Two toothed belts meet on a double pulley inside a robot's forearm. This part holds the pulley's bearing and lets the fitter tension one belt by moving it. Heights are from the machined pad that it stands on.

- Pad: 68 mm across, four M4 threads, 7 mm deep, at (±17.7, ±17.7) mm from its centre.
- Bearing: bore 10 mm, 14 mm wide, inner ring from height 14 to 28. An M5 screw and a washer hold it from the free end.
- The pulley turns above height 10.5. A key reaches the M4 screws through holes in it.
- Movement: 2 mm each way along x.
- Belt pull, at most: 320 N at height 37.5, roughly along x, and 120 N the other way at 23.5.
- Enclosed and dry.
- 400 a year.

The bearing fixes a 10 mm journal, so I check that first. At its root, height 14, the outer belt alone gives 320 × 23.5 = 7,500 N mm. On a section of 98 mm³ that is 77 MPa, easy for C45 steel. The part is turned in one piece: a pressed-in pin could work loose under a belt that reverses.

- The foot is 66 mm across and 4 mm thick. With 4 mm screw heads it ends at 8 mm, below the pulley at 10.5.
- Four slots, 4.5 mm wide and 8.5 mm long, give the 2 mm each way. At either end the foot overhangs the 68 mm pad by 1 mm. That does no harm, as the screw heads reach only 28.5 mm from the pad's centre and clamp over solid metal.
- A 14 mm post carries the inner ring's face at height 14.
- The journal ends at 27.8, 0.2 mm short of the ring, so the washer clamps the ring and not the post.
- The M5 thread is 10 mm deep and stops above the journal's root, where the bending is greatest.

CAD program (CadQuery, mm):

```python
"""Idler seat."""

import cadquery as cq

LEAD = 0.5  # lead-in chamfer of bores and shaft ends

IDLER_BEARING = (10, 30, 14)
IDLER_FOOT = 4
SLOT = 2  # the seat slides so far each way

foot_r, shoulder_r, pin_r = 66 / 2, 14 / 2, IDLER_BEARING[0] / 2
shoulder_z, top_z = 14, 27.8

body = (
    cq.Workplane("XZ")
    .polyline(
        [
            (0, 0),
            (foot_r - LEAD, 0),
            (foot_r, LEAD),
            (foot_r, IDLER_FOOT - LEAD),
            (foot_r - LEAD, IDLER_FOOT),
            (shoulder_r, IDLER_FOOT),
            (shoulder_r, shoulder_z - LEAD),
            (shoulder_r - LEAD, shoulder_z),
            (pin_r, shoulder_z),
            (pin_r, top_z - LEAD),
            (pin_r - LEAD, top_z),
            (0, top_z),
        ]
    )
    .close()
    .revolve(360, (0, 0, 0), (0, 1, 0))
)

slots = (
    cq.Workplane("XY", origin=(0, 0, -0.5))
    .polarArray(50 / 2, 45, 360, 4, rotate=False)
    .box(4.5 + 2 * SLOT, 4.5, IDLER_FOOT + 1.5, centered=(True, True, False))
    .edges("|Z")
    .fillet(2.2)
)

result = body.cut(slots).faces(">Z").workplane(origin=(0, 0, top_z)).hole(5, 10)
```
